On a robot's left side, a 24 mm cable bundle leaves a duct on the turret and turns into the upper arm along the shoulder axis. This piece carries and shields it between the two.

Positions are forward and up, in mm, from the duct's round dowel; its end face is the datum plane.
- Duct face: 8 mm dowels at (0, 0) and (78, 0), M8 threads at (2, ±24) and (77, ±24), 54 mm cable mouth at (39, −2).
- Shoulder axis: (249, 181). A cable sleeve stands there from behind, with a 69.9 mm spigot 9 long and three M5 threads on 86 mm, at 100°, 220° and 340° from forward toward up.
- M6 stud of a cable guide: (144, 89.5).
- The arm's screw heads sweep 14 mm behind the plane.
- A hollow cover, made to suit, closes the outer side.
- Two spare M6 threads in the front edge for an owner's bracket.
- Outdoor-grade finish not needed; dust and spray, IP54. 400 a year.

The tray has to set the sleeve on the shoulder axis, so one piece holds both the dowel holes and the sleeve's 70 mm bore, all machined from the back.

An open dish with one flat back suits sand casting in A356 from a plain pattern: 1.5° of draft outside, 2° inside, and no core. At 400 a year the pattern is soon paid for. The back is milled flat over its whole area and rests on the duct, so nothing reaches toward the arm.

The outline runs slantwise from duct to shoulder, wide enough for the bundle's bend. It is 38 mm deep; the cover gives the rest of the height. The walls are about 16 mm thick because their milled rim takes nine M5 threads for the cover. The floor is 8 mm thick once the back is milled, and spot-faced to 7 under the screw heads. The whole is painted, with the fitting faces masked. The joints with duct, sleeve and cover have no gasket, so they are bedded on sealant to keep out dust and spray. The cable guide's thread comes out through the back, so its stud is set in thread sealant.

CAD program (CadQuery, mm):

```python
"""Cable tray.

x is forward, y to the robot's left and z up, from the waist axis at the robot's foot. The duct's round dowel is at (-99, 262, 384).
"""

import math
import cadquery as cq

SHOULDER_X, SHOULDER_Z = 150, 565
STOCK = 3  # machining stock on castings
BLEND = 2.5  # inside corners of castings
LEAD = 0.5  # lead-in chamfer
PITCH = {5: 0.8, 6: 1}
CLEARANCE = {5: 5.5, 8: 9}
COUNTERBORE = {5: 9.5, 8: 14.5}
DOWEL_D = 8

# The tray is drawn lying on its back: (x, -z), with the rim's face at height 0.
COVER_FLANGE_T = 7
TRAY_Y = 300
TRAY_H = 38
TRAY_FLOOR = 7
TRAY_RIM_W = 16
TRAY_RIM = [(-126, -332, 10), (-126, -428, 10), (136, -655, 60), (222, -606, 60), (214, -512, 60), (64, -332, 10)]
TRAY_BOLTS = [(x, -z) for x, z in ((-97, 360), (-97, 408), (-22, 360), (-22, 408))]
TRAY_COVER_BOLTS = [(x, -z) for x, z in ((-117, 341), (-118, 424), (-5, 522), (105, 617), (196, 609), (198, 505),
                                         (130, 424), (60, 340), (-30, 340))]
TRAY_WINDOW = (-60, 382, 54)
TRAY_TAPS = [(x, -z, 279 - TRAY_Y) for x, z in ((79, 350), (112, 389))]  # for a user's cable bracket
TRAY_DOWELS, SLEEVE_PILOT = [(x, -384) for x in (-99, -21)], 70
TRAY_GUIDE_AT = (45, -473.5)
SUNK = 2


def inset(outline, by):
    """An anticlockwise outline with its sides moved inward."""
    moved = []
    for before, here, after in zip(outline[-1:] + outline[:-1], outline, outline[1:] + outline[:1]):
        a, b = (cq.Vector(p[1] - q[1], q[0] - p[0], 0).normalized() for p, q in ((before, here), (here, after)))
        corner = cq.Vector(here[0], here[1], 0) + (a + b) * (by / (1 + a.dot(b)))
        moved.append((corner.x, corner.y, max(here[2] - by, 5)))
    return moved


def outline_wire(corners, z):
    """Straight sides and rounded corners at height z."""
    runs = []
    for before, here, after in zip(corners[-1:] + corners[:-1], corners, corners[1:] + corners[:1]):
        p, r = cq.Vector(here[0], here[1], z), here[2]
        a = (cq.Vector(before[0], before[1], z) - p).normalized()
        b = (cq.Vector(after[0], after[1], z) - p).normalized()
        half = a.getAngle(b) / 2
        runs.append((p + a * (r / math.tan(half)), p + (a + b).normalized() * (r / math.sin(half) - r),
                     p + b * (r / math.tan(half))))
    sides = []
    for run, following in zip(runs, runs[1:] + runs[:1]):
        sides.append(cq.Edge.makeThreePointArc(*run))
        sides.append(cq.Edge.makeLine(run[-1], following[0]))
    return cq.Wire.assembleEdges(sides)


def drafted(corners, z0, z1, draft):
    """A prism that narrows from z0 to z1."""
    far = inset(corners, abs(z1 - z0) * math.tan(math.radians(draft)))
    return cq.Workplane(obj=cq.Solid.makeLoft([outline_wire(corners, z0), outline_wire(far, z1)], True))


def tapped(m, depth):
    """The metal that a blind thread takes away, with its mouth at the origin and z out of the metal."""
    r, drill = m / 2, round(m - PITCH[m] + 0.001, 1) / 2
    deep = depth + 1.6 * PITCH[m]
    tip = deep + drill / math.tan(math.radians(70))
    return (
        cq.Workplane("XZ")
        .polyline([(0, 0), (r, 0), (r, -depth), (drill, -depth), (drill, -deep), (0, -tip)])
        .close()
        .revolve(360, (0, 0, 0), (0, 1, 0))
    )


# casting
cast_floor = TRAY_FLOOR + 1 - TRAY_H
casting = (
    drafted(TRAY_RIM, STOCK, -TRAY_H - STOCK, 1.5)
    .cut(drafted(inset(TRAY_RIM, TRAY_RIM_W), STOCK, cast_floor, 2))
    .edges()
    .filter(lambda e: abs(e.Center().z - cast_floor) < 0.1)
    .fillet(BLEND)
)

# rim and back, milled flat
tray = casting.intersect(
    cq.Workplane("XY", origin=(48, -488, -TRAY_H)).box(400, 400, TRAY_H, centered=(True, True, False))
)

# holes through the floor
tray = (
    tray.copyWorkplane(cq.Workplane("XY", origin=(0, 0, TRAY_FLOOR + SUNK - TRAY_H)))
    .pushPoints([(TRAY_WINDOW[0], -TRAY_WINDOW[1])])
    .hole(TRAY_WINDOW[2])
    .pushPoints(TRAY_DOWELS)
    .hole(DOWEL_D)
    .pushPoints(TRAY_BOLTS)
    .cboreHole(CLEARANCE[8], COUNTERBORE[8], SUNK)
    .pushPoints([TRAY_GUIDE_AT])
    .cboreHole(6, 13, SUNK)  # a thread with a bare flat round it
    .center(SHOULDER_X, -SHOULDER_Z)
    .hole(SLEEVE_PILOT)
    .polarArray(86 / 2, 140, 360, 3)
    .cboreHole(CLEARANCE[5], COUNTERBORE[5], SUNK)
)
tray = (
    tray.faces("<Z")
    .edges(cq.selectors.NearestToPointSelector((SHOULDER_X, -SHOULDER_Z, -TRAY_H)))
    .chamfer(LEAD)
)

# threads in the rim and in the side
cover_tap = tapped(5, 16 - COVER_FLANGE_T + 2.2 * PITCH[5])
for x, y in TRAY_COVER_BOLTS:
    tray = tray.cut(cover_tap.translate((x, y, 0)))

side_tap = tapped(6, 9).rotate((0, 0, 0), (0, 1, 0), 90).rotate((0, 0, 0), (0, 0, 1), 40)
for at in TRAY_TAPS:
    tray = tray.cut(side_tap.translate(at))

result = tray.rotate((0, 0, 0), (1, 0, 0), -90).translate((0, TRAY_Y, 0))
```
